We need 20,000 rear brackets a year to close a servo motor's frame, hold its rear bearing and carry the encoder section. With z = 0 at the frame's end and positive to the rear, the frame offers a 120 mm bore and M6 threads at radius 67 mm, at 30° and every 90°. A recess at the bore's mouth, 1.2 deep and 2.1 long, holds a 120 × 1.5 O-ring. Outside, the frame is 130 across both ways, with its corners left open for the motor's mounting bolts. A steel bearing sleeve, 52 mm outside, lies from z = −17 to 1; the bearing loads it with 400 N across the shaft at z = −8, and a spring washer pushes rearwards with 130 N at z = 1. The encoder's base lies flat at z = 5, centred by a 35.8 mm collar, with M3 screws at (±33, 0), (45, −29), (29, 45), (−45, 29) and (−29, −45). Power leads fill the ring between radii 43 and 52 forward of z = −9. Outside is coolant splash.

The hub must hang 17 mm into the motor from a plate only 5 thick, with ribs and blind bosses. That is a die casting, in A380, poured round the steel sleeve. The sleeve's bore and the spigot are turned in one chucking, which keeps the bearing in line with the frame.

The spigot is 120 across, 5 long and 3.5 thick. The hub has 4 of aluminium round the sleeve. Eight ribs tie it to the spigot and end at z = −4.5, short of the leads.

Behind the sleeve the plate is bored 36, which centres the encoder's base and leaves a 4 mm floor for the spring washer.

The 5 mm plate is too thin for blind M3 threads, and holes through it outside the encoder base's seal would leak. Bosses 8 deep at the outer four screws and 5.5 at the inner two keep them blind. The outer bosses stop at z = −8, 1 clear of the leads.

The part in build123d (millimetres):

```python
"""Rear bracket."""

from functools import cache
from math import cos, hypot, radians, sin, tan
from build123d import *

FLANGE = 130
BLEND_R = 3
FRAME_TO = 110
BODY_TO = 115
COVER_FROM = 120
COVER_TO = 161
TOWER_TOP = 65
TOP_ARM, SIDE_ARM, ARM_CORNER, BRACKET_R = 40.5, 39, 2, 64
BOLT_R = 67
BOLT_ANGLE = 30
BOLT_HOLE = 6.6
JIG_HOLE_D, JIG_HOLE_ANGLE = 4, 62
STOCK = 0.5
CORE_DRAFT = 3
REAR_SPIGOT_D = 120
SPIGOT_L = 5
REAR_SPIGOT_WALL = 3.5
REAR_BEARING = (20, 47, 14, 28.6)
REAR_SLEEVE_D, REAR_SLEEVE_FROM, REAR_SLEEVE_TO, REGISTER_D = 52, 93, 111, 36
HUB_WALL, RIB_COUNT, RIB_T, RIB_H = 4, 8, 3.4, 5
RING_PLAY = 0.012
REAR_SLEEVE = (REAR_BEARING[1] + RING_PLAY, REAR_SLEEVE_D, REAR_SLEEVE_TO - REAR_SLEEVE_FROM, REAR_SLEEVE_FROM)
SLEEVE_STOCK = 0.3
CUP_DRAFT = 0.8
COVER_L = COVER_TO - COVER_FROM
FOOT_R = 48.5
LUG_OUT = 51
LUG_LONG = 33.5
LUG_SHORT = 23.5
LUG_SCREW = (45, -29)
TOWER_W = 38.4
WING_X = 33
PITCH = {2: 0.4, 2.5: 0.45, 3: 0.5, 4: 0.7, 5: 0.8, 6: 1}
COVER_TAP = (3, 9)
WING_TAP = (3, 6.5)


def polar(r, angle):
    return (r * cos(radians(angle)), r * sin(radians(angle)))


def lean(height, angle=CORE_DRAFT):
    return height * tan(radians(angle))


def pinwheel(x, y):
    return [(x, y), (-y, x), (-x, -y), (y, -x)]


BOLTS = pinwheel(*polar(BOLT_R, BOLT_ANGLE))
COVER_SCREWS = pinwheel(*LUG_SCREW)
WINGS = [(WING_X, 0), (-WING_X, 0)]


def section(*points, plane=Plane.XZ):
    """A closed outline through (r, z); a third number rounds that corner."""
    with BuildSketch(plane) as sketch:
        Polygon(*[p[:2] for p in points], align=None)
        for p in points:
            if len(p) == 3:
                fillet(sketch.vertices().sort_by_distance(p[:2])[0], p[2])
    return sketch.sketch


def ring(bore, outside, start, end, edge=0):
    """The section of a ring, its four edges chamfered."""
    a, b, c = bore / 2, outside / 2, edge
    if not c:
        return section((a, start), (b, start), (b, end), (a, end))
    return section((a + c, start), (b - c, start), (b, start + c), (b, end - c), (b - c, end), (a + c, end), (a, end - c), (a, start + c))


def drilled_depth(d, depth):
    return depth + 2 * PITCH[d]


def tapped_hole(d, depth):
    """A blind thread that goes down from z = 0, with its core hole and the drill's point."""
    core, end = (d - PITCH[d]) / 2, drilled_depth(d, depth)
    with BuildPart() as hole:
        revolve(section((0, 0), (d / 2, 0), (d / 2, -depth), (core, -depth), (core, -end), (0, -end - core * tan(radians(20)))), Axis.Z)
    return hole.part


def cross(round_r, corner):
    """Outline of frame and brackets: the corners are left open for the mounting bolts."""
    with BuildSketch() as sketch:
        RectangleRounded(FLANGE, 2 * SIDE_ARM, corner)
        RectangleRounded(2 * TOP_ARM, FLANGE, corner)
        Circle(round_r)
    return sketch.sketch


def cover_foot(grow=0, tower=True):
    """Outline of the encoder's base: four lugs in a pinwheel, and a tower toward +Y."""
    with BuildSketch() as sketch:
        for turn in range(0, 360, 90):
            short = TOWER_W / 4 if turn == 90 else LUG_SHORT  # the upper lug ends in the tower
            with Locations(Rot(0, 0, turn) * Pos((LUG_OUT + grow) / 2, (short - LUG_LONG) / 2)):
                RectangleRounded(LUG_OUT + grow, LUG_LONG + short + 2 * grow, 3.2)
        Circle(FOOT_R + grow)
        fillet([v for v in sketch.vertices() if abs(hypot(v.X, v.Y) - FOOT_R - grow) < 1e-4 and (abs(v.X) > TOWER_W / 2 or v.Y < 0)], BLEND_R - grow)
        if tower:
            with Locations((0, TOWER_TOP / 2)):
                RectangleRounded(TOWER_W + 2 * lean(COVER_L, CUP_DRAFT) + 2 * grow, TOWER_TOP, 1.5)
    return sketch.sketch


def spigot(d, way):
    """(r, z) of a bracket's turned spigot with its lead-in, from the joint face at z = 0."""
    r = d / 2
    return [(r, 0), (r, way * (SPIGOT_L - 0.8)), (r - 0.5, way * SPIGOT_L)]


def sleeve_room(sleeve, origin=0):
    """The section of a cast-in sleeve as it stands in the die, with stock in its bore."""
    bore, outside, length, start = sleeve
    return ring(bore - 2 * SLEEVE_STOCK, outside, start - origin, start + length - origin)


@cache
def rear_bracket_casting():
    """z = 0 is the face that lies on the frame."""
    back, hub, bore, rim = BODY_TO - FRAME_TO, REAR_SLEEVE_D / 2 + HUB_WALL, REAR_SLEEVE[0] / 2 - SLEEVE_STOCK, REAR_SPIGOT_D / 2 - REAR_SPIGOT_WALL
    nose, floor, end = REAR_SLEEVE_FROM - FRAME_TO, REAR_SLEEVE_TO - FRAME_TO - STOCK, -SPIGOT_L - STOCK
    with BuildPart() as casting:
        with BuildSketch(Plane.XY.offset(-STOCK)):
            add(cross(BRACKET_R, ARM_CORNER))
        extrude(amount=back + STOCK, taper=2)
        fillet(casting.edges().group_by(Axis.Z)[-1], 0.6)
        with BuildSketch(Plane.XY.offset(back)):  # stock on the seat of the encoder's base
            add(cover_foot(1))
            Rectangle(FLANGE, FLANGE - 3, mode=Mode.INTERSECT)
        extrude(amount=STOCK)
        revolve(section((0, nose), (hub, nose, 1), (hub + lean(-nose, 2), -STOCK, 1.5), (rim - 0.5, -STOCK, 1.5), (rim, end), (REAR_SPIGOT_D / 2 + STOCK, end),
                        (REAR_SPIGOT_D / 2 + 2 * STOCK, -STOCK, 1), (BRACKET_R - 1, -STOCK), (BRACKET_R - 1, 1), (0, 1)), Axis.Z)
        with BuildSketch(Plane.YX):  # ribs and bosses
            with PolarLocations((hub + rim) / 2, RIB_COUNT, start_angle=180 / RIB_COUNT):
                Rectangle(rim - hub + 2, RIB_T)
        extrude(amount=RIB_H - 0.5, taper=CORE_DRAFT)
        for spots, d, height in ((COVER_SCREWS, 7.5, 8), (WINGS, 8, 5.5)):
            with Locations(*[Location((x, y, 0), (180, 0, 0)) for x, y in spots]):
                Cone(d / 2, d / 2 - lean(height), height, align=(Align.CENTER, Align.CENTER, Align.MIN))
        register = REGISTER_D / 2 - STOCK
        revolve(section((0, nose), (bore, nose), (bore, floor), (register, floor), (register - 0.4, back + STOCK), (0, back + STOCK)), Axis.Z, mode=Mode.SUBTRACT)
        revolve(sleeve_room(REAR_SLEEVE, FRAME_TO), Axis.Z, mode=Mode.SUBTRACT)
        with Locations((*polar(BOLT_R, JIG_HOLE_ANGLE), back)):
            Cone(JIG_HOLE_D / 2 - 0.3, JIG_HOLE_D / 2, 3, align=(Align.CENTER, Align.CENTER, Align.MAX), mode=Mode.SUBTRACT)
    return casting.part


far, back, inside = FLANGE, BODY_TO - FRAME_TO, REAR_SPIGOT_D / 2 - REAR_SPIGOT_WALL - 0.5
with BuildPart() as bracket:
    add(rear_bracket_casting())
    revolve(section((far, 0), *spigot(REAR_SPIGOT_D, -1), (inside, -SPIGOT_L), (inside, -far), (far, -far)), Axis.Z, mode=Mode.SUBTRACT)
    revolve(ring(0, REAR_SLEEVE_D, REAR_SLEEVE_FROM - FRAME_TO, REAR_SLEEVE_TO - FRAME_TO), Axis.Z, mode=Mode.SUBTRACT)
    split(bisect_by=Plane.XY.offset(back), keep=Keep.BOTTOM)
    Hole(REGISTER_D / 2)
    with Locations(*BOLTS):
        Hole(BOLT_HOLE / 2)
    for spots, tap in ((COVER_SCREWS, COVER_TAP), (WINGS, WING_TAP)):
        with Locations(*[(x, y, back) for x, y in spots]):
            add(tapped_hole(*tap), mode=Mode.SUBTRACT)

result = bracket.part
```
